A small motor lying at right angles to a toy quadcopter's rotor shaft must drive it. Design the gear on the shaft; 800,000 are needed a year.

Datum: the shaft's collar face, z away from the collar.

- Pinion: acetal, 9 teeth, module 0.4, 20°, profile shift 0.4, tip radius 2.32 mm. Its axis crosses the shaft at z 2.7; its teeth span radius 6.0 to 9.4.
- Torque: 1.6 mNm at the pinion must give 5.4 mNm at the shaft, at 85% efficiency.
- Shaft: knurl 2.1 mm across from z 0 to 4.0, then 1.97 mm. Collar 3.2 mm across.
- Room: radius 8.7; pod floor at z −1.4; a bush flange of radius 2.7 up to z −0.6; another bush at z 6.2.
- The shaft floats by 0.1 mm endwise, and the teeth must not bind.
- Speed: about 8,000 rpm, with oil only in the bushes.

The torque asks for a ratio of at least 5.4 / (1.6 × 0.85) = 3.97. With 37 teeth it is 4.11, and the rim ends at radius 8.2, inside the 8.7 mm room.

Plain acetal wears fast when it runs dry on an acetal pinion, and here the teeth meet at 6.4 m/s; so the gear is moulded in acetal with 20% PTFE, which needs no grease. Face teeth come straight out of a two-plate mould. They are cut to roll on the pinion between radius 7.2 and 8.1. At 5.4 mNm they carry 0.7 N; on one tooth's tip that is 0.67 Nmm / 0.175 mm³, about 4 MPa. They are set back by 0.17 mm, more than the shaft's float.

The web is dished by 0.9 mm: the middle clears the bush flange, while the rim sits low enough for the pinion's tips to pass 0.28 mm above it. Six 2.4 mm holes save about 0.04 g.

The bore is 0.08 mm tight on the knurl. The long hub ends 0.15 mm short of the upper bush.

The model, in CadQuery:

```python
"""Crown gear. The shaft's collar face, the datum, lies at z 2.4 here."""

import math
import cadquery as cq

WALL = 1.0
LEAD_IN = 0.3
MOTOR_Z = 5.1
MODULE, PINION_TEETH, CROWN_TEETH, PINION_SHIFT = 0.4, 9, 37, 0.4
MESH_LIFT, BACKLASH = 0.17, 0.02  # the teeth still run free with the rotor pushed in by its 0.1 of end float and the mouldings' scatter
CROWN_FACE, CROWN_WEB, CROWN_TIP, CROWN_HUB, CROWN_DISH = (7.2, 8.1), (1.5, 2.5), 3.45, (2.4, 8.45), (2.9, 3.6)
GEAR_SEAT_D = 2.1
GEAR_PRESS = 0.08
RATIO = CROWN_TEETH / PINION_TEETH


def tan(degrees):
    return math.tan(math.radians(degrees))


PINION_BASE = MODULE * PINION_TEETH / 2 * math.cos(math.radians(20))


def half_tooth(r):
    """Half the angle, in degrees, of the pinion's involute tooth at radius r."""
    involute = lambda a: math.tan(a) - a
    at_pitch = (math.pi / 2 + 2 * PINION_SHIFT * tan(20)) / PINION_TEETH
    return math.degrees(at_pitch + involute(math.radians(20)) - involute(math.acos(min(PINION_BASE / r, 1))))


def crown_tooth(r):
    """The crown gear's tooth at radius r: the rack that rolls on the pinion there."""
    rolling = r / RATIO
    slope = math.tan(math.acos(PINION_BASE / rolling))
    half = math.pi * r / CROWN_TEETH - math.radians(half_tooth(rolling)) * rolling - BACKLASH / 2
    width = lambda z: half + (MOTOR_Z - rolling - z - MESH_LIFT) * slope
    foot = CROWN_WEB[1] - 0.05
    corners = [(-width(foot), foot), (width(foot), foot), (width(CROWN_TIP), CROWN_TIP), (-width(CROWN_TIP), CROWN_TIP)]
    return cq.Wire.makePolygon([cq.Vector(r, y, z) for y, z in corners], close=True)


def make_crown_gear():
    """37 face teeth on a dished web with six holes, pressed over the shaft's knurl against its collar."""
    bore = (GEAR_SEAT_D - GEAR_PRESS) / 2
    rim, (inner, outer) = CROWN_FACE[1] + 0.1, CROWN_DISH
    gear = (
        cq.Workplane("XZ")
        .polyline([
            (bore + 0.2, CROWN_HUB[0]), (inner, CROWN_HUB[0]), (outer, CROWN_WEB[0]), (rim, CROWN_WEB[0]),
            (rim, CROWN_WEB[1]), (outer + 0.4, CROWN_WEB[1]), (inner + 0.4, CROWN_HUB[0] + WALL),
            (2.1, CROWN_HUB[0] + WALL), (2.03, CROWN_HUB[1]), (bore, CROWN_HUB[1]), (bore, CROWN_HUB[0] + LEAD_IN),
        ])
        .close()
        .revolve(360, (0, 0, 0), (0, 1, 0))
    )
    holes = cq.Workplane("XY").polarArray(5.4, 0, 360, 6).circle(2.4 / 2).extrude(CROWN_HUB[1])
    tooth = cq.Solid.makeLoft([crown_tooth(r) for r in CROWN_FACE], True)
    teeth = cq.Workplane("XY").polarArray(0, 0, 360, CROWN_TEETH).eachpoint(lambda loc: tooth.moved(loc))
    return gear.cut(holes).union(teeth)


result = make_crown_gear()
```
